Once per turn this worm moves an acetal spur gear on by one tooth, and so drives the pointer of a toy cart's distance dial. The gear has 8 teeth of module 1, a 20° pressure angle, 1.45 mm tooth thickness at the pitch circle, 9.7 mm outside and 5.8 mm root diameter, and its axis crosses the worm's at a right angle, 8 mm away and level with mid-length. The worm is right-handed and sits on a cross shaft, 4.7 mm over the tips with 1.86 mm ribs, onto which a child must slide it without force; beams on either side, with faces 7.9 mm from mid-length, take its thrust of at most 2 N. Round the shaft each face has a recess 6.0 mm wide and 0.8 mm deep. It runs dry at up to 860 rpm, and 50,000 are needed a year.

Since the beams take the thrust, the worm need not grip its shaft. Its cross hole is 0.14 mm larger than the axle, both over the tips and across the ribs, so it slides on freely and is only keyed. At 15.4 mm long it floats by 0.4 mm between the faces. The core is no wider than their recesses, so the thread runs out to both ends and bears on the faces there.

Module 1 sets the lead at 3.14 mm. The outside diameter of 9.8 mm and the core of 6.0 mm each clear the gear by 0.15 to 0.2 mm. The thread is about 1.25 mm thick at the pitch line. With the 1.45 mm tooth that leaves 0.44 mm in the worm's mid-plane. But the thread leans by 7° across the gear's straight teeth, and 1.3 mm to either side of that plane it stands 0.08 mm further out on one flank. The backlash is therefore about 0.27 mm, still generous so that dust and moulding error never jam a light drive.

I choose PA6 because it runs well dry against acetal, and with a loose bore its swelling does no harm.

The thread is undercut for a two-part mould, so four slides form it, and the halves make the ends and the hole. The gate sits in a step 0.4 mm deep in one end face, where its stub cannot rub on a beam.

The model, in CadQuery:

```python
"""Worm. Single-start right-hand worm along z, with blunt thread ends; it slides on its shaft."""

import math
import cadquery as cq

PITCH = 8.0
GAP = 0.2  # between neighbours on the grid
WIDTH = PITCH - GAP  # of a beam, along its holes
AXLE_D, AXLE_RIB, AXLE_ROOT_R = 4.7, 1.86, 0.4  # runs in a beam's 4.9 round hole with 0.2 of play
LEAD_IN = 0.3
SLIDE = 0.14  # the worm's cross hole is this much over its shaft all round
END_PLAY = 0.4
HALF_BUSH_L = 4.0
MODULE = 1.0
PRESSURE_ANGLE = 20.0
LEAD = math.pi * MODULE
WORM_D, WORM_ROOT_D, WORM_CREST, WORM_TURNS = 9.8, 6.0, 0.6, 4.8
WORM_L = WIDTH + 2 * HALF_BUSH_L - END_PLAY  # shorter than the cross block and spacers that part the head beams
GATE_SINK = 0.4


def cross(d=AXLE_D, rib=AXLE_RIB, corner_r=AXLE_ROOT_R):
    """The kit's axle section, or that of a hole for it."""
    return (
        cq.Sketch()
        .rect(2 * d, rib)
        .rect(rib, 2 * d)
        .clean()
        .vertices(cq.selectors.BoxSelector((-rib, -rib, -1), (rib, rib, 1)))
        .fillet(corner_r)
        .reset()
        .circle(d / 2, mode="i")
    )


def cross_hole(length):
    """The kit's cross hole along z, centred. It is clear all round."""
    bore = cross(AXLE_D + SLIDE, AXLE_RIB + SLIDE)
    mouth = cross(AXLE_D + 2 * LEAD_IN, AXLE_RIB + 2 * LEAD_IN, AXLE_ROOT_R - LEAD_IN)
    end = cq.Workplane("XY", origin=(0, 0, -length / 2))
    lead_in = end.placeSketch(mouth).extrude(LEAD_IN, taper=45)
    return end.placeSketch(bore).extrude(length).union(lead_in).union(lead_in.mirror("XY"))


def gate_step():
    """Sinks one quarter of an end face at z = 0, between the cross hole's +x and +y arms, so that a gate's stub stands below the face."""
    corner = (AXLE_RIB - GAP) / 2
    return (
        cq.Workplane("XY")
        .box(AXLE_D, AXLE_D, 2 * GATE_SINK, centered=(False, False, True))
        .translate((corner, corner, 0))
    )


bore, step, slope = cross_hole(WORM_L), gate_step(), math.tan(math.radians(PRESSURE_ANGLE))
foot, crest = WORM_ROOT_D / 2 - GAP, WORM_D / 2
half_foot = WORM_CREST / 2 + (crest - foot) * slope
path = cq.Wire.makeHelix(LEAD, WORM_TURNS * LEAD, foot)
thread = (
    cq.Workplane("XZ")
    .polyline([(foot, -half_foot), (crest, -WORM_CREST / 2), (crest, WORM_CREST / 2), (foot, half_foot)])
    .close()
    .sweep(cq.Workplane(obj=path), isFrenet=True)
    .rotate((0, 0, 0), (0, 0, 1), -WORM_TURNS * 180)
    .translate((0, 0, -WORM_TURNS * LEAD / 2))
)
worm = (
    cq.Workplane("XY")
    .cylinder(WORM_L + LEAD, WORM_ROOT_D / 2)
    .union(thread)
    .intersect(cq.Workplane("XY").cylinder(WORM_L, WORM_D))
    .cut(bore)
    .cut(step.translate((0, 0, -WORM_L / 2)))
)

result = worm
```
